- Contact surface on a robotic mower's tail, where a sprung dock contact presses down and passes 2.7 A.
- Lies on a flat plastic seat 36 along the mower and 35 across. Under its rear half the seat is hollow over 14.5 × 31.
- The dock contact may land up to 12 off-centre, with about 10 N.
- Inside the mower, the lead ends in a standard push-on receptacle for a 6.3 × 0.8 tab.
- The way in is a slot 1.2 × 6.5 through 6 mm of plastic, its middle 17.6 ahead of the plate's centre. Its top 1 mm is widened to 3 × 7.3, with the middle 17.1 ahead, to clear the tab's bend.
- Sealant beds the plate on its seat, holds it there and fills the slot.
- Rain, fertiliser and daily docking.
- Two per mower: 40,000 a year.

The receptacle settles the thickness: with 0.8 sheet, contact face and tab are one piece, and no joint between them can corrode. Brass conducts and bends well, and nickel plating protects it outdoors. A progressive die makes the part. Ammonia from fertiliser cracks brass that a bend has left under stress, so the part is stress-relieved after the die, for an hour at about 250 °C, and plated last, which covers its cut edges too.

The face is 34 × 30 with corners of 2, which takes a contact 12 off-centre in any direction. Over the hollow, 10 N at one point bend it roughly as a strip 14.5 long and as wide: 10 × 14.5/4 = 36 N mm on 14.5 × 0.8²/6 = 1.55 mm³, or 23 MPa. Even soft brass bears some 100 MPa, so it needs no ribs.

The tab leaves the front edge and turns down with an inside radius of 0.8. It ends 15.2 below the plate's underside. After 6 mm of plastic, 9.2 remain for the receptacle. The tip has chamfered corners for easy entry, and a 1.65 hole, 4.3 from the end, lets the receptacle latch.

The model, in FreeCAD:

```python
"""Charging plate. A plate with its underside at z = 0, and a spade tab bent down from its edge on +y."""

import math

import FreeCAD as App
import Part
from FreeCAD import Vector

PLATE_FACE = (34, 30, 2)
PLATE_T = 0.8
TAB_OUT, TAB_W, TAB_L, TAB_TIP, TAB_EYE, PLATE_BEND = 18, 6.3, 16, 0.9, (1.65, 4.3), 0.8  # spade tab DIN 46244, 6.3 x 0.8, with its detent hole


def crosswise(d, at, y0, y1):
    """A pin or its hole along y, at a place (x, z)."""
    return Part.makeCylinder(d / 2, y1 - y0, Vector(at[0], y0, at[1]), Vector(0, 1, 0))


tip = PLATE_T - TAB_L
x = -TAB_W / 2
r_out = PLATE_BEND + PLATE_T
bend_y, bend_z = TAB_OUT - r_out, PLATE_T - r_out
c45 = math.sqrt(0.5)

p1 = Vector(x, 0, 0)
p2 = Vector(x, bend_y, 0)
p3 = Vector(x, TAB_OUT - PLATE_T, bend_z)
p4 = Vector(x, TAB_OUT - PLATE_T, tip)
p5 = Vector(x, TAB_OUT, tip)
p6 = Vector(x, TAB_OUT, bend_z)
p7 = Vector(x, bend_y, PLATE_T)
p8 = Vector(x, 0, PLATE_T)
inner_mid = Vector(x, bend_y + PLATE_BEND * c45, bend_z + PLATE_BEND * c45)
outer_mid = Vector(x, bend_y + r_out * c45, bend_z + r_out * c45)

profile = Part.Wire([
    Part.LineSegment(p1, p2).toShape(),
    Part.Arc(p2, inner_mid, p3).toShape(),
    Part.LineSegment(p3, p4).toShape(),
    Part.LineSegment(p4, p5).toShape(),
    Part.LineSegment(p5, p6).toShape(),
    Part.Arc(p6, outer_mid, p7).toShape(),
    Part.LineSegment(p7, p8).toShape(),
    Part.LineSegment(p8, p1).toShape(),
])
tab = Part.Face(profile).extrude(Vector(TAB_W, 0, 0))

tip_edges = [e for e in tab.Edges
             if abs(e.CenterOfMass.z - tip) < 1e-4 and abs(e.Length - PLATE_T) < 1e-4]
tab = tab.makeChamfer(TAB_TIP, tip_edges)  # the tip's coined bevel is left out
tab = tab.cut(crosswise(TAB_EYE[0], (0, tip + TAB_EYE[1]), 0, TAB_OUT))

length, width, corner = PLATE_FACE
plate = Part.makeBox(length, width, PLATE_T, Vector(-length / 2, -width / 2, 0))
corner_edges = [e for e in plate.Edges if abs(e.CenterOfMass.z - PLATE_T / 2) < 1e-4]
plate = plate.makeFillet(corner, corner_edges)

result = plate.fuse(tab).removeSplitter()
Part.show(result)
```
